At the front of a small quadcopter's battery, electronics fill the space under the top plate, so the strap has to stay above it. One part on the port edge holds it down.

Datum: x aft, y starboard, z up; the plate's top is z = 30 and it is 2.5 mm thick.

- Strap: 12 mm wide, under 3 mm thick, centred near x = −8.6, passing out to port.
- Plate holes: 2.2 mm at (−17.1, −21.1) and (0.4, −19.9), each with a 4.2 × 1.2 mm counterbore in the top face. Screw heads can only go below.
- The battery fills |y| < 16 from z = 31.5 up.
- Upward pull from the strap: 12.5 N in a 20 g knock.
- The strap stays tight for days in summer heat.
- Needed: 6,000 a year.

A strap that stays tight in the heat makes plain nylon creep, and here the bar must be slim. I use nylon with 30% glass, injection moulded.

The part is a low bridge, 5 mm high. Its opening is 12.7 mm wide at the plate and 12.4 mm under the bar, and 3.1 mm high, which just passes the strap. The ends lean 3° because the mould's steel shuts against steel there.

The bar is 1.9 mm thick and about 2.5 mm wide. A load in its middle gives 12.5 × 12.4 / 4 = 39 N mm on 1.5 mm³, or 26 MPa, well within the filled nylon.

Each foot has a 3.9 mm spigot that drops into the plate's counterbore and gives the screw more thread. The spigot has 0.15 mm of room all round, but the 2 mm screw has only 0.1 mm in its hole, so if the loop slips sideways the screws meet the plate first. Even 12.5 N across one screw is under 10 MPa on its core of about 1.5 mm, which steel carries easily. Pilots are 1.7 mm and leave 4.7 mm of thread for a 6 mm screw. The feet are wider than the bar, to surround those pilots.

CAD program (FreeCAD, mm):

```python
"""Left strap loop."""

import math
import FreeCAD as App
import Part
from FreeCAD import Vector

HEAD_H = 1.2
BORE_D = 4.2
FILLED_PILOT = 1.7
TOP = 30
LOOP_SCREWS = [(-17.1, 21.1), (0.4, 19.9)]
SHUT_OFF = 3  # degrees that a window's edge leans where its mould shuts steel on steel
LOOP_X, LOOP_Y, LOOP_H = (-19.2, 3.2), (20.6, 23.2), 5
LOOP_GAP, STRAP_H = (-15, -2.3), 3.1  # between the feet, for a 12 mm strap
LOOP = [(LOOP_X[0], 19), (LOOP_GAP[0] - 0.1, 19), (-14, LOOP_Y[0]), (-3.4, LOOP_Y[0]), (-1.7, 17.2), (LOOP_X[1], 17.2), (LOOP_X[1], 20), (0.4, LOOP_Y[1]), (LOOP_X[0], LOOP_Y[1])]


def outline(corners, z, inset=0):
    """The closed line through counterclockwise corners at height z, moved inward by inset."""
    at = [Vector(x, y, z) for x, y in corners]
    tips = []
    for k in range(len(at)):
        come = (at[k] - at[k - 1]).normalize()
        go = (at[(k + 1) % len(at)] - at[k]).normalize()
        left = Vector(0, 0, 1).cross(come + go)
        tips.append(at[k] + left * (inset / (1 + come.dot(go))))
    return Part.makePolygon(tips + tips[:1])


def prism(corners, start, end, draft):
    """The outline at height start, drawn to height end and narrowing by the draft."""
    return Part.makeLoft([outline(corners, start), outline(corners, end, lean(end - start, draft))], True, True)


def sideways(corners, start, end):
    """A side outline (x, z) drawn along y from start to end."""
    points = [Vector(x, start, z) for x, z in corners]
    return Part.Face(Part.makePolygon(points + points[:1])).extrude(Vector(0, end - start, 0))


def port(solid):
    return solid.mirror(Vector(0, 0, 0), Vector(0, 1, 0))


def lean(height, draft):
    return height * math.tan(math.radians(draft))


def loop_pilots():
    return [Part.makeCylinder(FILLED_PILOT / 2, LOOP_H - 1 + HEAD_H, Vector(x, y, TOP - HEAD_H)) for x, y in LOOP_SCREWS]


def loop_gap():
    front, rear = LOOP_GAP
    below, above = lean(1, SHUT_OFF), lean(STRAP_H, SHUT_OFF)
    gap = sideways([(front - below, TOP - 1), (rear + below, TOP - 1), (rear - above, TOP + STRAP_H), (front + above, TOP + STRAP_H)], 15, 25)
    upper = [e for e in gap.Edges if e.CenterOfMass.z > TOP + STRAP_H - 0.01 and e.BoundBox.YLength > 1]
    return gap.makeFillet(0.6, upper)


def make_right_loop():
    x0, x1 = LOOP_X
    loop = prism(LOOP, TOP, TOP + LOOP_H, 1)
    loop = loop.common(sideways([(x0 - 0.3, TOP), (x1 + 1, TOP), (x1, TOP + 2.6), (1, TOP + LOOP_H), (x0 + 0.9, TOP + LOOP_H), (x0 - 0.1, TOP + 3.6)], 15, 25))
    loop = loop.cut(loop_gap())
    r = (BORE_D - 0.3) / 2
    spigots = [Part.makeCone(r, r - lean(HEAD_H, 1), HEAD_H, Vector(x, y, TOP), Vector(0, 0, -1)) for x, y in LOOP_SCREWS]  # spigots in the plate's counterbores
    loop = loop.multiFuse(spigots)
    return loop.cut(loop_pilots())


piece = make_right_loop()

result = port(piece)
Part.show(result)
```
